This part joins the beam of a vacuum plate lifter to the crane's shackle, and must leave room for a cabinet that stands on the beam between them. Heights count from the beam's top, widths from its middle.

- Beam: 60 wide, its top flat over the middle 36; the joint is permanent.
- Cabinet: 475 wide, top at 360, deeper than the beam on both sides. Its hood slides off forward.
- Shackle: pin 18, jaw 38. Two half rings, 125 inside, 159 outside and 6 thick, reinforce the pin's seat, one on each face.
- Handle: two M18 studs at ±310, height 141.
- Signal tower: two M5 screws at 286, heights 359 and 379, from the front.
- Cable clip: one M5 screw at 45, height 445, from the back.
- Spare: two plain holes of 6 at 288, heights 253 and 288.
- Sliding carriers lock at beam level with their inner faces at ±395. Nothing may rise above 800.
- Load: 12.6 kN hanging; no lasting bend at twice that, no break at three times.
- Indoors; people handle it. 100 a year.

The load has to pass round a cabinet 475 wide, so the plate becomes a portal. A window 500 x 402 leaves 12.5 a side and 42 above for the hood, and two legs of 120 stand on the beam with the handle studs on their centrelines.

I cut it by laser from 20 mm S355. With the half rings the seat is 32 thick, which leaves 3 a side in the jaw. The shackle's opening is 125 wide to match the rings, with its top at 663.

The 84 mm bridge between opening and window is the section to check. Taking all the load alone over 620 between leg centres, it sees 12.6 kN × 620 / 4 / 23,500 mm³ = 83 MPa, or 250 at three times.

The shoulders slope at 41° to a rounded peak. The edges of outline, window and opening are rounded by 3 for hands, except those welded to the beam. The clip's thread is blind, 11 deep, so the front stays closed.

CAD program (FreeCAD, mm):

```python
"""Lifting plate. Lies flat, its front up. The edges of outline, window and opening are rounded, but for those that are welded to the beam."""

import math
import FreeCAD as App
import Part
from FreeCAD import Vector

G18, G14, G38, G12 = (9.728, 0.907), (13.157, 1.337), (16.662, 1.337), (20.955, 1.814)
M3 = (3, 0.5)
M4 = (4, 0.7)
M5 = (5, 0.8)
M6 = (6, 1)
M10 = (10, 1.5)
M12 = (12, 1.75)
M20_FINE = (20, 1.5)
TAP_DRILL = {M3: 2.5, M4: 3.3, M5: 4.2, M6: 5, M10: 8.5, M12: 10.2, M20_FINE: 18.5, G18: 8.8, G14: 11.8, G38: 15.25, G12: 19.1}
CLEARANCE = {3: 3.4, 4: 4.5, 5: 5.5, 6: 6.6, 8: 9, 10: 11, 18: 19, 20: 21}
BEAM_H = 120
BEAM_Z = 315
BEAM_TOP = BEAM_Z + BEAM_H / 2
BAIL_W, BAIL_T, BAIL_SHOULDER, BAIL_SLOPE = 740, 20, 465, 41
BAIL_PEAK_R, BAIL_SHOULDER_R, BAIL_EDGE_R = 200, 100, 3
WINDOW_W, WINDOW_H, WINDOW_R = 500, 402, 50
EYE_W, EYE_H, EYE_TOP = 125, 177, 663
HANDLE_X = 310
HANDLE_Z = 516
CLIP_SCREW_AT, CLIP_TAPPED, CLIP_DRILLED = (45, 820), 11, 14
TOWER_X = 286
TOWER_SCREW_ZS, SPARE_D, SPARE_HOLES = (734, 754), 6, ((288, 628), (288, 663))


def holes(d, places, depth=BAIL_T):
    return [Part.makeCylinder(d / 2, depth, Vector(x, y, 0)) for x, y in places]


def upright_edges(shape, y):
    """The edges through the thickness at height y."""
    return [e for e in shape.Edges
            if abs(e.CenterOfMass.z - BAIL_T / 2) < 0.01 and abs(e.CenterOfMass.y - y) < 0.01]


def eye():
    r = EYE_W / 2
    top, bottom = EYE_TOP - r, EYE_TOP - EYE_H + r
    wire = Part.Wire([
        Part.LineSegment(Vector(r, bottom, 0), Vector(r, top, 0)).toShape(),
        Part.Arc(Vector(r, top, 0), Vector(0, EYE_TOP, 0), Vector(-r, top, 0)).toShape(),
        Part.LineSegment(Vector(-r, top, 0), Vector(-r, bottom, 0)).toShape(),
        Part.Arc(Vector(-r, bottom, 0), Vector(0, EYE_TOP - EYE_H, 0), Vector(r, bottom, 0)).toShape(),
    ])
    return Part.Face(wire).extrude(Vector(0, 0, BAIL_T))


def lifting_plate_blank():
    """y is the height above the beam."""
    half = BAIL_W / 2
    peak = BAIL_SHOULDER + half * math.tan(math.radians(BAIL_SLOPE))
    corners = [(-half, 0), (half, 0), (half, BAIL_SHOULDER), (0, peak), (-half, BAIL_SHOULDER), (-half, 0)]
    blank = Part.Face(Part.makePolygon([Vector(x, y, 0) for x, y in corners])).extrude(Vector(0, 0, BAIL_T))
    blank = blank.makeFillet(BAIL_SHOULDER_R, upright_edges(blank, BAIL_SHOULDER))
    blank = blank.makeFillet(BAIL_PEAK_R, upright_edges(blank, peak))
    window = Part.makeBox(WINDOW_W, 2 * WINDOW_H, BAIL_T, Vector(-WINDOW_W / 2, -WINDOW_H, 0))
    window = window.makeFillet(WINDOW_R, upright_edges(window, WINDOW_H))
    return blank.cut(window).cut(eye())


plate = lifting_plate_blank()
plate = plate.makeFillet(BAIL_EDGE_R, [e for e in plate.Edges
                                       if abs(e.CenterOfMass.z - BAIL_T / 2) > 1 and e.CenterOfMass.y > 1])
plate = plate.cut(holes(CLEARANCE[18], [(s * HANDLE_X, HANDLE_Z - BEAM_TOP) for s in (-1, 1)]))
plate = plate.cut(holes(M5[0], [(TOWER_X, z - BEAM_TOP) for z in TOWER_SCREW_ZS]))
plate = plate.cut(holes(SPARE_D, [(x, z - BEAM_TOP) for x, z in SPARE_HOLES]))
for d, depth in ((M5[0], CLIP_TAPPED), (TAP_DRILL[M5], CLIP_DRILLED)):
    plate = plate.cut(holes(d, [(CLIP_SCREW_AT[0], CLIP_SCREW_AT[1] - BEAM_TOP)], depth))

result = plate
Part.show(result)
```
